- An inductive sensor reports that a screw is seated when the edge of a moving plate comes in front of it. This part sets the sensor's distance.
- The sensor mounts on a flat slide. The moving plate passes 10 above the slide's face.
- Sensor: 8 high and 8 wide. It reaches 4 ahead of its sensing axis and 26 behind it, where a slotted ear takes one M3 screw, 20 behind the axis.
- Wanted gap between sensor and plate: 0.5.
- A guide block passes 8 to one side of the sensing axis; the slide's edge is 8 to the other.
- The sensor must still slide along its slot for setting.
- No load but the screw's.
- 300 a year.

The thickness follows from the stack: 10 - 8 - 0.5 = 1.5, a stock sheet size. Without the shim the gap would be 2, four times what is asked.

In plan it runs the full length of the sensor, from 26 behind the axis to 4 ahead, so the body is supported and not only its ear. It is 10 wide, 1 more than the sensor each side, and stays 3 clear of the guide block.

The screw hole is a plain round 3.4. The shim stays put while the sensor moves on it within its own slot. I use 5052 sheet, laser-cut and tumbled to take the burrs off, since a burr would tilt the sensor. It needs no coating indoors.

CAD program (CadQuery, mm):

```python
"""Sensor shim."""

import cadquery as cq

SENSOR_EAR = -20
SHIM_T = 1.5

x0, x1 = SENSOR_EAR - 6, 4

result = (
    cq.Workplane("XY")
    .center((x0 + x1) / 2, 0)
    .rect(x1 - x0, 10)
    .extrude(SHIM_T)
    .edges("|Z")
    .fillet(1)
    .cut(cq.Workplane("XY").center(SENSOR_EAR, 0).circle(3.4 / 2).extrude(SHIM_T))
)
```
